This piece joins a microplate washer's plate carrier to its linear guide and drive belt. Datum: middle of the guide block's top; x along the travel, y rearwards, z up, in mm.

- Guide block 45 x 27, M3 threads at x ±10, y ±10; its front side is the datum side. The chassis lies at z -13.
- Carrier rod, 7.95 diameter, along y at x -13, z -6, ending at y -19.
- Leaf link from the carrier: lies at z 1, M3 at x -1, y -31.
- Belt, 6 wide: its back at y 22.5, middle at z -1. Clamp plate, M3 at x 2, z 5 and -7.
- Sensor flag: lies at z 9, M3 at x -3 and 7, y 18.5.
- End stops: 4 mm pins at y 16.5, tops at z -3, met at x -6 and 10.

The belt pulls 55 N. A hand may push the carrier sideways with 100 N at y -176. 500 a year.

Rod, belt and guide must keep their places to each other, so I mill the slide from one block of 6061-T6 and anodise it. At 500 a year a casting tool would not pay.

A 5 mm plate lies on the guide block under four M3 screws. In front, a nose drops against the block's datum side, which squares the slide to the rail. The rod reaches 17 mm into a reamed 8 mm bore there. The 100 N push acts 148.5 mm from the middle of that length: 6 x 14,850 / (8 x 17²) = 39 MPa of peak pressure, moderate for this alloy. Under the bore remain 1.5 mm of metal, then 1.5 mm of air to the chassis.

At the rear a 16 mm wide land backs the belt. Its clamp screws pass above and below the belt. The land reaches down to z -10.5, so its sides meet the stop pins over 7.5 mm, and its top at z 9 carries the flag. It stands 1 mm clear of the guide block.

The model, in FreeCAD:

```python
"""Slide."""

import math
import FreeCAD as App
import Part
from FreeCAD import Vector

DOWN = Vector(0, 0, -1)
FRONT = Vector(0, -1, 0)
BACK = Vector(0, 1, 0)
BOTH = (-1, 1)
COARSE = {2: 0.4, 2.5: 0.45, 3: 0.5, 4: 0.7, 5: 0.8}
CUTTER_R = 3.2


def pilot(d, depth, kind):
    """Diameter and depth of the drill that goes first."""
    if kind == "tap":
        return d - COARSE[d], depth + 2 * COARSE[d]
    return (round(d - 0.2, 1), depth + 0.6) if kind == "ream" else (d, depth)


def holes(places, way, d, depth, kind="drill"):
    """Like holes: their mouths, the way in, and whether they are drilled, reamed or tapped."""
    sizes = {(d, depth), pilot(d, depth, kind)}
    return [Part.makeCylinder(size / 2, deep, p, way) for p in places for size, deep in sizes]


def level(places, z):
    return [Vector(px, py, z) for px, py in places]


def upright(places, y):
    return [Vector(px, y, pz) for px, pz in places]


def square(pitch, x=0, y=0):
    return [(x + i * pitch / 2, y + j * pitch / 2) for i in BOTH for j in BOTH]


DECK = 76
CARRIER = Vector(-93, 61, 101)
ROD_X = -80
ROD_Z = -14
ROD_D = 8
LINK_X = -68
LINK_Z = -7
LINK_Y = (73, 90)
CHASSIS_T = 4
BED = DECK + CHASSIS_T
GUIDE_H = 13
BLOCK_W = 27
BLOCK_HOLES = square(20)
SLIDE = Vector(-160, 182, BED + GUIDE_H)
PULLEY_D = 12.2
BELT_T = 1.4
BELT_Y = 212
BELT_Z = 92
GRIP_X, GRIP_Y = (-6, 10), (14.5, BELT_Y - PULLEY_D / 2 - BELT_T - SLIDE.y)
GRIP_MID, GRIP_TOP = sum(GRIP_X) / 2, 9
GRIP_SCREWS = [(GRIP_MID, BELT_Z - SLIDE.z + s * 6) for s in BOTH]
FLAG_SCREWS = [(GRIP_MID + s * 5, 18.5) for s in BOTH]


def block(x, y, z):
    """A box between two x, two y and two z."""
    return Part.makeBox(x[1] - x[0], y[1] - y[0], z[1] - z[0], Vector(x[0], y[0], z[0]))


def tongue(z, x, y):
    """A tab that stands out to the rear, with the cutter's radius at its roots."""
    root = y[0] + CUTTER_R
    mid = CUTTER_R * (1 - math.sqrt(0.5))
    left, right = Vector(x[0] - CUTTER_R, y[0], z), Vector(x[1] + CUTTER_R, y[0], z)
    p1, p2 = Vector(x[1], root, z), Vector(x[1], y[1], z)
    p3, p4 = Vector(x[0], y[1], z), Vector(x[0], root, z)
    outline = [
        Part.LineSegment(left, right),
        Part.Arc(right, Vector(x[1] + mid, y[0] + mid, z), p1),
        Part.LineSegment(p1, p2),
        Part.LineSegment(p2, p3),
        Part.LineSegment(p3, p4),
        Part.Arc(p4, Vector(x[0] - mid, y[0] + mid, z), left),
    ]
    return Part.Face(Part.Wire([edge.toShape() for edge in outline]))


SLIDE_ROD, SLIDE_LINK = (CARRIER + p - SLIDE for p in (Vector(ROD_X, 0, ROD_Z), Vector(LINK_X, LINK_Y[1], LINK_Z)))
SLIDE_NOSE, SLIDE_T = (-36, -BLOCK_W / 2), 5  # the nose lies against the guide block's datum side
SLIDE_HOLES = (
    holes(level(BLOCK_HOLES, SLIDE_T), DOWN, 3.4, SLIDE_T)
    + holes([SLIDE_LINK], DOWN, 3, 6, "tap")
    + holes(level(FLAG_SCREWS, GRIP_TOP), DOWN, 3, 6, "tap")
    + holes(upright(GRIP_SCREWS, GRIP_Y[1]), FRONT, 3, 5.5, "tap")
    + holes(upright([(SLIDE_ROD.x, SLIDE_ROD.z)], SLIDE_NOSE[0]), BACK, ROD_D, 23, "ream")
)

x = (-20, 14)
slide = block(x, (-20, GRIP_Y[0]), (0, SLIDE_T))
slide = slide.multiFuse([
    block(x, SLIDE_NOSE, (SLIDE_ROD.z - 5.5, SLIDE_LINK.z)),
    tongue(0, GRIP_X, GRIP_Y).extrude(Vector(0, 0, SLIDE_T)),
    block(GRIP_X, GRIP_Y, (-10.5, GRIP_TOP)),
]).removeSplitter()
for hole in SLIDE_HOLES:
    slide = slide.cut(hole)

result = slide.removeSplitter()
Part.show(result)
```
